- Cooking plate of a contact grill; two alike lie face to face. 120,000 a year.
- Datum: middle of the rear edge, top of rim; front is −y, food side +z. Front edge at y −226, hinge cheeks at x ±165.5.
- Rims meet at z 0. The back rests on a heater tube, which also earths the plate, at z −6. Clamps 10 mm wide at (0, −40) and (±114, −132) stand 0.8 mm higher, rivet heads at (±94, −14.5) 1.1 mm.
- Rear hooks: x ±94, 14 mm wide, 3.7 mm inward, underside z −1.5.
- Front spring catches, this plate's and the facing one's: x ±8, 11 mm wide, 3.1 mm inward, bearing at z −4.
- Pan below, z −14: 5.5 mm holes at (±138.5, −165), slots at (±138.5, −48). Firm supports at z −19 should help after 0.7 mm of sag.
- Two sandwiches, 130 x 150 mm; fat leaves mid-rear, clear of the shell.
- 160 N press, 260 °C, sink washing.

The plate must spread heat, shed fat and weigh little, so I die-cast it in A380 aluminium, with PTFE on the face and black on the back. The back stays bare where it lies on the heater tube, because a coat there would cut the plate off from earth. It is 324 x 226 mm and 6 mm deep, with a 2.5 mm floor.

Thirty-nine ribs, 2.5 mm high at 7.5 mm pitch, cover 289 mm by at least 177 mm, enough for both sandwiches. Their flanks slope 22 degrees, so they leave the die and wipe clean.

The rim is notched for hooks and catches, but behind each notch a narrow dam keeps the full 3.5 mm lip. The front catch face is 34 mm wide because two clips, 27 mm overall, meet there. Fat leaves by a 26 mm spout that falls 1.2 mm to a drip bead 4 mm behind the edge.

On the back, 1.3 mm reliefs clear the clamps and rivets. Four pointed 5 mm stubs find the pan's holes and end at z −18.3, 0.7 mm above the firm supports.

CAD program (CadQuery, mm):

```python
"""Plate."""

from math import cos, radians, sin, sqrt, tan
import cadquery as cq

PLATE_W, PLATE_L, PLATE_T, CORNER_R = 324, 226, 6, 20
ARCH_ANGLE, ARCH_R = 11, 340
LIP_W, LIP_H, RIM_W, FLOOR_Z = 2, 1.5, 6.5, -3.5
LIP_TAPER = 15
HOOK_NOTCH_W, THUMB_NOTCH_W = 18, 52
DAM_FROM, DAM_TO = 4.4, 5.5  # behind each notch the lip runs on at full height
SPOUT_W, SPOUT_L, SPOUT_FALL, BEAD_H = 26, 4, 1.2, 1.2  # the grease outlet, in the rear edge
RIBS, RIB_PITCH, RIB_W, RIB_H, RIB_REAR, RIB_FRONT = 39, 7.5, 3.6, 2.5, 13, 15
CATCH_W, CATCH_L, CATCH_Z = 34, 3.4, -4
RUN_OUT = 114
RUN_REAR = -40
BRACKET_W = 10
BRACKETS = [
    cq.Location((0, RUN_REAR, 0), (0, 0, 1), 180),
    *[cq.Location((side * RUN_OUT, -132, 0), (0, 0, 1), side * 90) for side in (-1, 1)],
]
FRAME_X = 138.5
FRAME_TOP = -19
REAR_STUBS, FRONT_STUBS = [[(-FRAME_X, y), (FRAME_X, y)] for y in (-48, -165)]
STUB_D = 5
STUB_POINT = 3
STUB_GAP = 0.7
HOOK_X = 94
HOOK_RIVET = -14.5


def front_edge(x):
    """The plate's length from front to back at x."""
    a = radians(ARCH_ANGLE)
    curved = min(abs(x), ARCH_R * sin(a))
    return PLATE_L - ARCH_R + sqrt(ARCH_R**2 - curved**2) - (abs(x) - curved) * tan(a)


def outline(inset):
    """The plate's arched outline, moved in by inset."""
    a = radians(ARCH_ANGLE)
    x, peak = PLATE_W / 2 - inset, PLATE_L - ARCH_R + (ARCH_R - inset) / cos(a)
    points = [(x, -inset), (-x, -inset), (-x, x * tan(a) - peak), (0, -peak), (x, x * tan(a) - peak)]
    return (
        cq.Sketch()
        .polygon(points + points[:1])
        .vertices("<Y")
        .fillet(ARCH_R - inset)
        .reset()
        .vertices("<X or >X")
        .fillet(CORNER_R - inset)
        .reset()
    )


def notches(more=0):
    """Blocks across the rim at the two hooks and round the clip."""
    return (
        cq.Sketch()
        .push([(-HOOK_X, 0), (HOOK_X, 0)])
        .rect(HOOK_NOTCH_W + 2 * more, 20)
        .reset()
        .push([(0, -PLATE_L)])
        .rect(THUMB_NOTCH_W + 2 * more, 20)
        .reset()
    )


def tapered(sketch, z, height, taper):
    """The sketch at height z, extruded with draft."""
    return cq.Workplane("XY", origin=(0, 0, z)).placeSketch(sketch).extrude(height, taper=taper)


plate = tapered(outline(0), -PLATE_T, PLATE_T, 2)

# The lip, with a dam behind each notch
draft = LIP_H * tan(radians(LIP_TAPER))
inside = (
    tapered(outline(LIP_W), 0, -LIP_H, LIP_TAPER)
    .cut(tapered(notches(1.5 + draft), -LIP_H, LIP_H, LIP_TAPER))
    .union(tapered(outline(DAM_TO), 0, -LIP_H, LIP_TAPER))
)
openings = tapered(notches(), 0, -LIP_H, LIP_TAPER).cut(
    tapered(outline(DAM_FROM - draft), -LIP_H, LIP_H, LIP_TAPER)
)
plate = plate.cut(inside).cut(openings)
plate = plate.cut(tapered(outline(RIM_W), -LIP_H, FLOOR_Z + LIP_H, 20))

catch = (
    cq.Workplane("XY", origin=(0, -PLATE_L, -LIP_H))
    .rect(CATCH_W, 2 * CATCH_L)
    .extrude(CATCH_Z + LIP_H, taper=3)
)
plate = plate.cut(catch)
plate = plate.edges(cq.selectors.NearestToPointSelector((0, -PLATE_L + CATCH_L, CATCH_Z))).fillet(0.5)

ribs = cq.Workplane("XY", origin=(0, 0, FLOOR_Z))
for n in range(RIBS):
    x = (n - RIBS // 2) * RIB_PITCH
    length = front_edge(x) - RIB_FRONT - RIB_REAR
    ribs = ribs.moveTo(x, -RIB_REAR - length / 2).rect(RIB_W, length)
plate = plate.union(ribs.extrude(RIB_H, taper=22))
plate = plate.edges().filter(lambda e: abs(e.Center().z - FLOOR_Z) < 0.01).fillet(0.8)

# The spout leaves at floor level, falls, and drips off a bead behind the shell
spout = (
    cq.Workplane("XY", origin=(0, 0, -PLATE_T))
    .rect(SPOUT_W + 6, 2 * SPOUT_L)
    .extrude(PLATE_T - LIP_H, taper=3)
)
bead = (
    cq.Workplane("XY", origin=(0, SPOUT_L - 1.8 / 2, -PLATE_T))
    .rect(SPOUT_W + 6, 1.8)
    .extrude(-BEAD_H, taper=10)
)
top = (SPOUT_W + 3) / 2
bottom = top - 6 / tan(radians(76))
section = [(-bottom, 0), (bottom, 0), (top, 6), (-top, 6)]
channel = (
    cq.Workplane("XZ", origin=(0, -RIB_REAR + 3, FLOOR_Z))
    .polyline(section)
    .close()
    .transformed(offset=(0, -SPOUT_FALL, -(SPOUT_L + RIB_REAR - 3)))
    .polyline(section)
    .close()
    .loft()
)
plate = plate.union(spout).union(bead).cut(channel)

# Pointed locating stubs, and reliefs over the heater brackets and the hooks' rivets
stub_end = FRAME_TOP + STUB_GAP + STUB_POINT
stubs = (
    cq.Workplane("XY", origin=(0, 0, -PLATE_T))
    .pushPoints(REAR_STUBS + FRONT_STUBS)
    .circle(STUB_D / 2)
    .extrude(stub_end + PLATE_T, taper=3)
)
stub_points = (
    cq.Workplane("XY", origin=(0, 0, stub_end))
    .pushPoints(REAR_STUBS + FRONT_STUBS)
    .circle(STUB_D / 2 + (stub_end + PLATE_T) * tan(radians(3)))
    .extrude(-STUB_POINT, taper=15)
)
reliefs = (
    cq.Sketch()
    .push(BRACKETS)
    .rect(BRACKET_W + 4, 11)
    .reset()
    .vertices()
    .fillet(2)
    .reset()
    .push([(-HOOK_X, HOOK_RIVET), (HOOK_X, HOOK_RIVET)])
    .circle(4.5)
    .reset()
)
plate = plate.union(stubs).union(stub_points).cut(tapered(reliefs, -PLATE_T, 1.3, 30))

result = plate
```
